Two shafts meet at right angles in a robot's wrist and turn the tool through mitre gears. One design should serve both.

Along each shaft, from the point where the axes cross, mm:
- Mitre gear, bore 8, hub ending at 24, with an M4 set screw at 19. Nothing may come closer than 8 to the crossing.
- Ball bearings 8 × 19 × 6 at 24–30 and 44–50, outer rings fixed.
- Lip seal for an 8 mm shaft at 35–42.
- From 58 to 70, one shaft carries a belt pulley, bore 8, with an M3 set screw at 64.
- There the other carries a reducer's input. Its bore is round, 8, from 58 to 59, and from there on a D with its flat 3.52 from the axis. It must be drawn up against a seat at 58.

Peak torque 0.95 N m, 4,650 rpm, reversing. 600 a year.

Torque is no difficulty: 0.95 N m in an 8 mm shaft gives about 9.5 MPa of shear. The bearings and the seal's lip set the quality, so the shaft is turned from 42CrMo4 and its journal is ground.

An 11 mm collar from 50 to 58 does two jobs. Its inner face rests on the outer bearing, and its outer face is the seat for the reducer's input. At the other end the mitre gear's hub bears on the inner bearing, so collar and gear hold the shaft endwise between them.

Flats 0.5 mm deep, 3.5 mm from the axis, take the set screws and fit the D-bore. They stop short of the bearings, which keep full journals. The outer flat starts at 58.5, half a millimetre before the input's D begins. A start at 59 would leave no gap endwise, and an error of a few hundredths could stop the input on the flat's end before it reached the collar. An M4 thread, 8 mm deep in the end, draws the reducer's input against the collar. The pulley's shaft has the same thread and leaves it empty, so one part serves both places.

The part in FreeCAD (millimetres):

```python
"""Mitre shaft."""

import math
import FreeCAD as App
import Part
from FreeCAD import Vector

PITCH = {2: 0.4, 3: 0.5, 4: 0.7, 5: 0.8, 6: 1, 8: 1.25, 10: 1.5, 12: 1.75, 14: 2, 32: 1.5}
TAP_DRILL = {2: 1.6, 3: 2.5, 4: 3.3, 5: 4.2, 6: 5, 8: 6.8, 10: 8.5, 12: 10.2, 14: 12, 32: 30.5}
DRILL_POINT = 140
LEAD = 0.5
SHAFT_D = 8
SHAFT_FLAT = 3.5
BALL_W = 6
INNER_BALL = 24
OUTER_BALL = 44
SHAFT_ENDS = (9, 70)
COLLAR_END = 58


def tapped(z, size, thread):
    """A tapped hole that goes down from z."""
    wide, r = size / 2, TAP_DRILL[size] / 2
    deep = thread + 2 * PITCH[size]
    return turned((0, z + 0.5), (wide, z + 0.5), (wide, z - thread), (r, z - thread), (r, z - deep),
                  (0, z - deep - r / math.tan(math.radians(DRILL_POINT / 2))))


def turned(*profile):
    """A solid of revolution through (radius, z)."""
    points = [Vector(r, 0, z) for r, z in profile]
    face = Part.Face(Part.makePolygon(points + points[:1]))
    return face.revolve(Vector(0, 0, 0), Vector(0, 0, 1), 360)


SLEEVE_END = OUTER_BALL + BALL_W
SHAFT_OUTSIDE = [(SHAFT_D / 2 - LEAD, SHAFT_ENDS[0]), (SHAFT_D / 2, SHAFT_ENDS[0] + LEAD), (SHAFT_D / 2, SLEEVE_END), (5.5, SLEEVE_END), (5.5, COLLAR_END), (SHAFT_D / 2 - 0.01, COLLAR_END),
                 (SHAFT_D / 2 - 0.01, SHAFT_ENDS[1] - LEAD), (SHAFT_D / 2 - LEAD, SHAFT_ENDS[1])]
SHAFT_FLATS = (SHAFT_ENDS[0], INNER_BALL - 1), (COLLAR_END + 0.5, SHAFT_ENDS[1])  # the outer one starts 0.5 before the input's D, so that the input reaches the collar
SHAFT_TAP = tapped(SHAFT_ENDS[1], 4, 8)  # an end screw clamps the reducer's input against the collar


def flat(z0, z1):
    return Part.makeBox(6 - SHAFT_FLAT, 10, z1 - z0, Vector(SHAFT_FLAT, -5, z0))


shaft = turned((0, SHAFT_ENDS[0]), *SHAFT_OUTSIDE, (0, SHAFT_ENDS[1]))
for ends in SHAFT_FLATS:
    shaft = shaft.cut(flat(*ends))
shaft = shaft.cut(SHAFT_TAP)

result = shaft
Part.show(result)
```
